This is the left front leg of a walking toy elephant. From the pose given below it swings 40° about the shoulder, foot down and back, 48 times a minute, and pushes the chest up by at least 5 mm. The shoulder axis is 43 mm above the floor.

Datum: the shoulder axis; x rearward, y up, z outward, with z = 0 at 33 mm from the toy's centre plane.

- The drive hub's shoulder is at z = −1.7. From there a 5.6 mm square, slightly tapered, runs to z = 4, with a pilot for a 2.6 mm screw in its end.
- A separate flat cover, 1.4 mm thick, closes the inner side. Its plane passes through the datum and leans out 6.3° toward the foot, which points down and forward at 220°. Its screw boss at (−31, −21) ends 2.8 mm outside that plane.

A child may put 20 N on the foot. Stay inside z = 19. Paw print and toenails show. 200,000 a year.

The foot has to reach below the floor line when it swings under the shoulder. The toe lies about 52 mm from the axis, so at the end of the swing it stands some 7 mm too low, and the chest rises instead.

I mould the leg in ABS as a hollow form, open toward the body, with 1.6 mm walls. A 1.2 mm rib across it, 20 mm from the shoulder, keeps the side walls from spreading. It adds no strength along the leg: the walls alone bear the bending from 20 N on the foot, there at less than 10 MPa.

A 10 mm boss holds a square socket, 5.7 mm at its floor, with about 0.2 mm of play. The square takes the torque, so the screw only holds the leg on. That screw sits in a 5.4 mm well on a 1.8 mm floor.

The rim is recessed for the cover. A 4.6 mm post with a 1.6 mm pilot meets the cover's boss. Paw print and toenails are sunk 0.5 mm.

CAD program (build123d, mm):

```python
"""Left front leg."""

import math
from functools import cache
from build123d import *

THIN = 1.4
RIB = 1.2
DRAFT, SLIGHT = 1, 0.6  # draft of walls; of ribs, pins and bores
RELIEF = 0.5
LEG_Z, LEG_WALL, LEG_SPLAY, LEG_SLOPE = 33, 1.6, 0.11, 220  # the rim's plane rises toward the foot
FRONT_LEG = [  # from the shoulder screw
    (15.2, 6.4, 9.6, 12.1, 2.5, 0.55, 0.55, 0.5),
    (17.8, -1, 2.2, 15.4, 9.3, 0.57, 0.57, 0.5),
    (14.3, -12, -8.3, 14.8, 13.4, 0.58, 0.58, 0.5),
    (5, -21, -17.8, 8.7, 13.1, 0.58, 0.58, 0.5),
    (-5, -25.5, -24.7, -1.5, 11.5, 0.58, 0.58, 0.5),
    (-13, -29.3, -30.5, -9.8, 10.3, 0.59, 0.59, 0.5),
    (-19.5, -34.5, -37.5, -14.3, 9.7, 0.62, 0.62, 0.5),
    (-26.5, -37.5, -44.7, -17.3, 9.2, 0.62, 0.62, 0.5),
    (-33.5, -36, -47.2, -22.5, 6.8, 0.6, 0.6, 0.5),
    (-39, -32.6, -44.3, -27.6, 2.4, 0.55, 0.55, 0.5),
]
FRONT_PAW = [
    [(-9, 1), (-7.1, 4.4), (-4.2, 4.2), (-2.6, 2.8), (0.7, 4.5), (4.3, 2.4), (4.5, -2.1), (0.9, -6.4), (-4.7, -7.6), (-7.8, -4)],
    [(-14, -8.3), (-11.7, -6.3), (-8.3, -7.8), (-6.8, -11.8), (-9.1, -14.9), (-12.2, -14.4), (-12.8, -11.4)],
    [(-4.9, -12.8), (-3, -9.7), (0.8, -9.7), (2, -12.2), (0.2, -14), (-1.3, -16.4), (-4, -15.4)],
    [(-43.6, -20), (-40.3, -19.6), (-38, -23), (-37.8, -26.4), (-34.2, -26.6), (-31, -30), (-31.4, -33.4), (-36, -31.6), (-42, -26)],
]
COVER_SCREW, COVER_EDGE = (-31, -21), 1.2
LEG_RIB = 20  # along the leg
HUB_D = 10
HUB_SQUARE = 5.6
HUB_SEAT = 31.3
HUB_END = 37


def polar(at, r, degrees):
    return at[0] + r * math.cos(math.radians(degrees)), at[1] + r * math.sin(math.radians(degrees))


def cone(d, z0, z1, draft=DRAFT):
    """A pin or hole along z, d across at z0, that widens by its draft toward z1."""
    grown = d + 2 * abs(z1 - z0) * math.tan(math.radians(draft))
    base = Plane((0, 0, z0), z_dir=(0, 0, z1 - z0))
    return Solid.make_cone(d / 2, grown / 2, abs(z1 - z0), base) if draft else Solid.make_cylinder(d / 2, abs(z1 - z0), base)


def boss(d, z0, z1, draft=DRAFT):
    add(cone(d, z0, z1, draft))


def hole(d, z0, z1, draft=0):
    add(cone(d, z0, z1, draft), mode=Mode.SUBTRACT)


def block(x, y, z0, z1, draft=DRAFT):
    """A rib or pocket along z over the spans x and y at z0, that widens by its draft toward z1."""
    grow = abs(z1 - z0) * math.tan(math.radians(draft))
    rim = lambda z, g: Wire.make_polygon([(x[0] - g, y[0] - g, z), (x[1] + g, y[0] - g, z), (x[1] + g, y[1] + g, z), (x[0] - g, y[1] + g, z)])
    return Solid.make_loft([rim(z0, 0), rim(z1, grow)], ruled=True)


def patch(points):
    """The face inside a smooth closed curve."""
    return Face(Wire([Edge.make_spline([Vector(*p) for p in points], periodic=True)]))


def raised(face, z0, z1):
    return Solid.extrude(Pos(0, 0, z0) * face, (0, 0, z1 - z0))


def blended(rows, steps=3):
    """More rows, on smooth curves through the given ones."""
    gaps = [math.dist(a[:5], b[:5]) ** 0.5 for a, b in zip(rows, rows[1:])]
    rates = [[(v - u) / h for u, v in zip(a, b)] for a, b, h in zip(rows, rows[1:], gaps)]
    slopes = [[(p * k + q * h) / (h + k) for p, q in zip(a, b)] for a, b, h, k in zip(rates, rates[1:], gaps, gaps[1:])]
    slopes = [[2 * r - s for r, s in zip(rates[0], slopes[0])], *slopes, [2 * r - s for r, s in zip(rates[-1], slopes[-1])]]
    out = []
    for a, b, p, q, h in zip(rows, rows[1:], slopes, slopes[1:], gaps):
        for t in (i / steps for i in range(steps)):
            out.append([(1 + 2 * t) * (1 - t) ** 2 * u + t * (1 - t) ** 2 * h * m + t * t * (3 - 2 * t) * v + t * t * (t - 1) * h * n for u, v, m, n in zip(a, b, p, q)])
    return [*out, rows[-1]]


def arch(row, t):
    """A point of a row's arch: t is -1 at foot a, 0 on the crest and 1 at foot b. Both feet lean in, for draft."""
    ax, ay, bx, by, rise, full_a, full_b, crest = row
    a, b = Vector(ax, ay), Vector(bx, by)
    middle = a + (b - a) * crest
    foot, full, s = (a, full_a, 1 + t) if t < 0 else (b, full_b, 1 - t)
    up, across = Vector(0, 0, rise), middle - foot
    knee = foot + up * full + across.normalized() * (rise * full * math.tan(math.radians(2 * DRAFT)))
    return foot * (1 - s) ** 3 + knee * (3 * s * (1 - s) ** 2) + (middle + up - across * full) * (3 * s * s * (1 - s)) + (middle + up) * s**3


def sections(rows, inset, spots, span=slice(None), lean=0):
    """The points of every arch at these spots, moved in square to the surface. The two end arches stay flat, and lean in by lean."""
    rows, out = blended(rows)[span], []
    for i, row in enumerate(rows):
        before, after = rows[max(i - 1, 0)], rows[min(i + 1, len(rows) - 1)]
        normal = lambda t: (arch(row, t + 0.01) - arch(row, t - 0.01)).cross(arch(after, t) - arch(before, t)).normalized()
        inward = -inset * math.copysign(1, normal(0).Z)
        out.append([arch(row, t) + normal(t) * inward for t in spots])
    for end, step in ((0, 1), (-1, -1)):
        crest = arch(rows[end], 0)
        ahead = (arch(rows[end], 1) - arch(rows[end], -1)).cross(Vector(0, 0, 1)).normalized()
        ahead *= math.copysign(1, ahead.dot(arch(rows[end + step], 0) - crest))
        out[end] = [p - ahead * (ahead.dot(p - crest) - inset) for p in out[end]]
        for k, share in enumerate((1, 1, 0.7, 0.3)):
            out[end + k * step] = [p + ahead * (share * p.Z * math.tan(math.radians(lean))) for p in out[end + k * step]]
    return out


def sculpted(rows, inset=0.0, lift=lambda p: 0, past=0.1, span=slice(None), lean=0):
    """A smooth half body lofted through rows. Its feet run on a little past z = 0; lift shears it along z."""
    wires = []
    for points in sections(rows, inset, [k * (1 + past) / 10 for k in range(-10, 11)], span, lean):
        points = [p + Vector(0, 0, lift(p)) for p in points]
        wires.append(Wire([Edge.make_spline(points, parameters=list(range(21))), Edge.make_line(points[-1], points[0])]))
    return Solid.make_loft(wires)


def footprint(rows, inset, z=0.0):
    """The outline on which such a body stands."""
    a, b = ([Vector(feet[k].X, feet[k].Y, z) for feet in sections(rows, inset, (-1, 1))] for k in (0, 1))
    return Wire([Edge.make_spline(a), Edge.make_line(a[-1], b[-1]), Edge.make_spline(b[::-1]), Edge.make_line(b[0], a[0])])


def splay(p):
    return LEG_SPLAY * (p.X * math.cos(math.radians(LEG_SLOPE)) + p.Y * math.sin(math.radians(LEG_SLOPE)))


def leg_rim(z=0.0):
    return Plane((0, 0, z), z_dir=(*polar((0, 0), -LEG_SPLAY, LEG_SLOPE), 1))


def cover_plate(inset, under):
    return raised(Face(footprint(FRONT_LEG, inset)), -6, 10).split(leg_rim(under)).split(leg_rim(THIN), Keep.BOTTOM)


COVER_Z = splay(Vector(COVER_SCREW))
LEG_WELL = HUB_END + 1.8 - LEG_Z


@cache
def make_left_front_leg():
    with BuildPart() as room:
        add(sculpted(FRONT_LEG, LEG_WALL, splay, 0.2))
        add(Rot(0, 0, LEG_SLOPE) * block((LEG_RIB - RIB / 2, LEG_RIB + RIB / 2), (-30, 30), LEG_RIB * LEG_SPLAY + 2, 20, SLIGHT), mode=Mode.SUBTRACT)
        hole(HUB_D + 0.4, HUB_SEAT - LEG_Z - 3, 20, SLIGHT)
        with Locations(COVER_SCREW):
            hole(4.6, COVER_Z + 2.8, 20, DRAFT)
    with BuildPart() as leg:
        add(sculpted(FRONT_LEG, 0, splay))
        split(bisect_by=leg_rim())
        under = sculpted(FRONT_LEG, RELIEF, splay, 0.15)
        add([raised(patch(mark), 2, 20) - under for mark in FRONT_PAW], mode=Mode.SUBTRACT)
        add(room.part, mode=Mode.SUBTRACT)
        add(cover_plate(COVER_EDGE - 0.1, -1) - cone(HUB_D + 0.6, -5, 10, 0), mode=Mode.SUBTRACT)
        boss(HUB_D, HUB_SEAT + 0.1 - LEG_Z, 2)
        add(block(*[(-HUB_SQUARE / 2 - 0.05, HUB_SQUARE / 2 + 0.05)] * 2, HUB_END - LEG_Z, -5, SLIGHT), mode=Mode.SUBTRACT)
        hole(5.4, LEG_WELL, 20, DRAFT)
        hole(2.9, 0, LEG_WELL)
        with Locations(COVER_SCREW):
            hole(1.6, COVER_Z + 2.8, COVER_Z + 8.1)
    return leg.part


result = make_left_front_leg()
```
